- Body of an inline planetary gearbox: bolts to a machine, holds the output bearings and provides the fixed ring gear.
- z runs from the machine's face toward the motor.
- Machine: 110 bore, deeper than the 12 long pilot that enters it; 115 square face; four M8 bolts on the diagonals, 130 circle, put in from the motor side.
- Shaft seal 95 × 8 from z = -12. Front bearing 90 outside, z = -4 to 19. Rear bearing 105 outside, z = 52 to 68.
- Rear cover meets at z = 62: four M6 screws, 118 circle, 32° from the flats' normals. A 2 mm O-ring round the rear bearing seals it.
- Three planets, z = 28.6 to 50.4, 29 from the axis: 36 teeth, module 0.9, 20°, 15° left-hand, shift +0.65. The ring has 96 teeth.
- Loads: 264 N m on the ring; 6,700 N radial at z = -40; 3,350 N axial, both ways.
- Wiped down, unpainted. 3,000 a year.

One steel must resist rust unpainted and carry gear teeth. 17-4PH does both: the forging is aged to 34 HRC before cutting, and the finished teeth are nitrided, so no quench moves them. Nitriding spoils a stainless steel's resistance to rust, so the outside is masked against it.

The ring is cut straight into the body. Its roots lie on 95, which leaves 10 mm of wall to the flats of the 115 square. The form tool strokes along the helix on a lathe, so the teeth end in wider spaces of 98.6 diameter.

Each bearing has a shoulder that faces outward: a 4 mm thick one at z = 19 takes push toward the motor, the one at z = 52 takes pull. Behind the 10 mm flange the square is turned to 130, with a 16 mm wide relief along each corner for the bolt heads. These reliefs leave 1.75 mm outside the O-ring groove, and the M6 threads 0.75, or 0.45 at their chamfered mouths; the groove is only 1.55 deep, so both thin walls are short.

Pilot and seats are ground after nitriding.

CAD program (FreeCAD, mm):

```python
"""Housing."""

import math
import FreeCAD as App
import Part
from FreeCAD import Vector

FRAME, CORNER_D, FLANGE_T = 115, 152, 10
PILOT_D, PILOT_L = 110 - 0.02, 12  # g6
BOLT_CIRCLE, BOLT_HOLE_D, BOLTS, BOLT_ANGLE = 130, 9, 4, 45
BOLT_RELIEF_D, BOLT_RELIEF_R = 16, 1  # room for the heads of the four M8 bolts, along the corners
WAIST_D = 130
JOINT_X = 62
BREAK, EDGE, LEAD_IN = 0.3, 0.5, 1  # chamfers
FILLET = 0.5
SHOULDER_R = 0.8
FRONT_BEARING = 40, 90, 23, 8.2, 12.7, 9  # 6308
REAR_BEARING = 75, 105, 16, 4.8, 8.7, 18  # 61915
FRONT_BEARING_X = -4
REAR_BEARING_X = 52
FRONT_SHOULDER_X = FRONT_BEARING_X + FRONT_BEARING[2]
PRESS = 0.01  # taken off the bearing's size: once at the rear seat, M6, and twice at the front seat, N7
FRONT_SEAT_D, REAR_SEAT_D = FRONT_BEARING[1] - 2 * PRESS, REAR_BEARING[1] - PRESS
OUTPUT_SEAL = 40, 95, 8
O_GROOVE_D = 110.5
O_GROOVE_DEPTH = 1.55
MODULE = 0.9  # normal module, set by the planets' hob
PRESSURE_ANGLE, HELIX = 20, 15
SUN_TEETH = 24
PLANET_TEETH = 36
RING_TEETH = SUN_TEETH + 2 * PLANET_TEETH
SHIFT = 0.65  # of sun and planets; the ring takes three times as much
MESH_X = 39.5
TOOTH_CHAMFER = 1
SUN_X = 28
RING_X, RING_END_X, RING_ROOT_D, RING_CHAMFER = 28.5, 50.5, 95, 2.8
RING_ROOT_ARC = 0.15  # the height of the full radius that ends each of the ring's gaps
RING_TIP_D = RING_TEETH * MODULE / math.cos(math.radians(HELIX)) + 2 * MODULE * (3 * SHIFT - 1)
SHOULDER_BORE_D, RUN_OUT_X, RUN_OUT_D = 82, 23, 98.6
SCREWS = 4
SCREW_D = 6
SCREW_CIRCLE = 118
SCREW_ANGLE = 32
SCREW_DRILL_D = 5
SCREW_THREAD_L = 15
SCREW_DRILL_L = 17
DRILL_POINT = 140
INPUT_ANGLE = -6
ORIGIN, AXIS = Vector(0, 0, 0), Vector(0, 0, 1)


def contour(corners):
    """The closed outline as segments (start, end, centre of the arc or None), in radius and z."""
    points = [Vector(corner[0] / 2, 0, corner[1]) for corner in corners]
    eased = []
    for k, (point, corner) in enumerate(zip(points, corners)):
        size = corner[2] if len(corner) > 2 else 0
        back, on = ((points[(k + step) % len(points)] - point).normalize() for step in (-1, 1))
        half_angle = back.getAngle(on) / 2
        leg = size if size >= 0 else -size / math.tan(half_angle)
        centre = point - (back + on).normalize() * (size / math.sin(half_angle)) if size < 0 else None
        eased.append((point + back * leg, point + on * leg, centre))
    segments = []
    for (start, end, centre), (following, _, _) in zip(eased, eased[1:] + eased[:1]):
        segments += [(a, b, c) for a, b, c in ((start, end, centre), (end, following, None)) if (a - b).Length > 1e-6]
    return segments


def half_section(corners):
    edges = []
    for start, end, centre in contour(corners):
        if centre is None:
            edges.append(Part.LineSegment(start, end).toShape())
        else:
            middle = centre + ((start + end) * 0.5 - centre).normalize() * (start - centre).Length
            edges.append(Part.Arc(start, middle, end).toShape())
    return Part.Face(Part.Wire(edges))


def point_length(d):
    return d / 2 / math.tan(math.radians(DRILL_POINT / 2))


def tapped_hole(thread, thread_l, drill_d, drill_l):
    """A blind tapped hole, from its mouth at the origin down along -Z."""
    return half_section([
        (0, 0), (thread + 0.6, 0), (thread, -0.3), (thread, -thread_l), (drill_d, -thread_l),
        (drill_d, -drill_l), (0, -drill_l - point_length(drill_d))]).revolve(ORIGIN, AXIS, 360)


def around(shape, circle, count, angle, z=0):
    """Copies of the shape, evenly spaced on a circle of that diameter at height z."""
    moved = shape.translated(Vector(circle / 2, 0, z))
    return [moved.rotated(ORIGIN, AXIS, angle + k * 360 / count) for k in range(count)]


def pitch_d(teeth):
    return teeth * MODULE / math.cos(math.radians(HELIX))


def twist(teeth, length):
    """Degrees by which a right-handed tooth winds over that length."""
    return math.degrees(2 * length * math.tan(math.radians(HELIX)) / pitch_d(teeth))


def half_tooth(teeth, shift, d, thinner=0):
    """Half the angle, in radians, that an involute tooth spans at the diameter d."""
    slope = math.tan(math.radians(PRESSURE_ANGLE))
    at_pitch = math.atan(slope / math.cos(math.radians(HELIX)))
    at_d = math.acos(pitch_d(teeth) * math.cos(at_pitch) / d)
    return ((math.pi / 2 + 2 * shift * slope) / teeth - thinner / pitch_d(teeth)
            + math.tan(at_pitch) - at_pitch - math.tan(at_d) + at_d)


def helical_teeth(teeth, shift, inner_d, outer_d, z0, z1, hand, angle, thinner=0, arc=0):
    """A toothed core from z0 to z1, with the middle of one tooth at that angle at z0. hand: 1 right, -1 left; arc: the height of a round tip."""
    def at(d, turn):
        return Vector(d / 2 * math.cos(turn), d / 2 * math.sin(turn), z0)

    levels = [inner_d + (outer_d - 2 * arc - inner_d) * k / 2 for k in range(3)]
    pitch, edges = 2 * math.pi / teeth, []
    for k in range(teeth):
        middle = math.radians(angle) + k * pitch
        rise, fall = ([at(d, middle + side * half_tooth(teeth, shift, d, thinner)) for d in levels] for side in (-1, 1))
        following = at(inner_d, middle + pitch - half_tooth(teeth, shift, inner_d, thinner))
        edges += [Part.Arc(*rise).toShape(), Part.Arc(rise[-1], at(outer_d, middle), fall[-1]).toShape(),
                  Part.Arc(*fall[::-1]).toShape(), Part.Arc(fall[0], at(inner_d, middle + pitch / 2), following).toShape()]

    # The profile runs straight up the axis while the helix turns it.
    length = z1 - z0
    spine = Part.Wire([Part.LineSegment(Vector(0, 0, z0), Vector(0, 0, z1)).toShape()])
    helix = Part.makeHelix(360 * length / twist(teeth, length), length, 1, 0, hand < 0)
    helix.translate(Vector(0, 0, z0))
    sweep = Part.BRepOffsetAPI.MakePipeShell(spine)
    sweep.setAuxiliarySpine(helix, False, 0)
    sweep.add(Part.Wire(edges))
    sweep.build()
    sweep.makeSolid()
    return sweep.shape()


SUN_PHASE = INPUT_ANGLE + twist(SUN_TEETH, MESH_X - SUN_X)
RING_PHASE = 180 / RING_TEETH - SUN_PHASE * SUN_TEETH / RING_TEETH
HOUSING_OUTLINE = [
    (OUTPUT_SEAL[1], -PILOT_L, LEAD_IN), (PILOT_D, -PILOT_L, EDGE), (PILOT_D, 0, -FILLET),
    (CORNER_D, 0, EDGE), (CORNER_D, FLANGE_T), (WAIST_D, FLANGE_T, -SHOULDER_R), (WAIST_D, JOINT_X, BREAK),
    (O_GROOVE_D, JOINT_X), (O_GROOVE_D, JOINT_X - O_GROOVE_DEPTH, -FILLET), (REAR_SEAT_D, JOINT_X - O_GROOVE_DEPTH, BREAK),
    (REAR_SEAT_D, REAR_BEARING_X, -FILLET), (RUN_OUT_D, REAR_BEARING_X), (RUN_OUT_D, RING_END_X, -FILLET),
    (RING_TIP_D, RING_END_X, TOOTH_CHAMFER), (RING_TIP_D, RING_X + RING_CHAMFER), (RING_ROOT_D + 0.2, RING_X),
    (RUN_OUT_D, RING_X, -FILLET), (RUN_OUT_D, RUN_OUT_X, -FILLET), (SHOULDER_BORE_D, RUN_OUT_X), (SHOULDER_BORE_D, FRONT_SHOULDER_X),
    (FRONT_SEAT_D, FRONT_SHOULDER_X, -FILLET), (FRONT_SEAT_D, FRONT_BEARING_X, EDGE), (OUTPUT_SEAL[1], FRONT_BEARING_X, -FILLET)]

housing = Part.makeBox(FRAME, FRAME, JOINT_X, Vector(-FRAME / 2, -FRAME / 2, 0))
housing = housing.makeChamfer(EDGE, [e for e in housing.Edges if e.CenterOfMass.z < 1])
housing = housing.fuse(Part.makeCylinder(FRAME / 2 - 1, PILOT_L, Vector(0, 0, -PILOT_L)))
housing = housing.common(half_section(HOUSING_OUTLINE).revolve(ORIGIN, AXIS, 360)).removeSplitter()

bolt_hole = Part.makeCylinder(BOLT_HOLE_D / 2, FLANGE_T + 1)
housing = housing.cut(around(bolt_hole, BOLT_CIRCLE, BOLTS, BOLT_ANGLE))
relief = half_section([(0, 0), (BOLT_RELIEF_D, 0, -BOLT_RELIEF_R), (BOLT_RELIEF_D, JOINT_X), (0, JOINT_X)]).revolve(ORIGIN, AXIS, 360)
housing = housing.cut(around(relief, BOLT_CIRCLE, BOLTS, BOLT_ANGLE, FLANGE_T))
screw_hole = tapped_hole(SCREW_D, SCREW_THREAD_L, SCREW_DRILL_D, SCREW_DRILL_L)
housing = housing.cut(around(screw_hole, SCREW_CIRCLE, SCREWS, SCREW_ANGLE, JOINT_X)).removeSplitter()

# The ring gear, left-handed, is cut into the housing itself.
start = RING_X - 1
housing = housing.cut(helical_teeth(RING_TEETH, 3 * SHIFT, RING_TIP_D - 0.4, RING_ROOT_D, start, RING_END_X + 1, -1,
                                    RING_PHASE + twist(RING_TEETH, MESH_X - start), arc=RING_ROOT_ARC))

result = housing.removeSplitter()
Part.show(result)
```
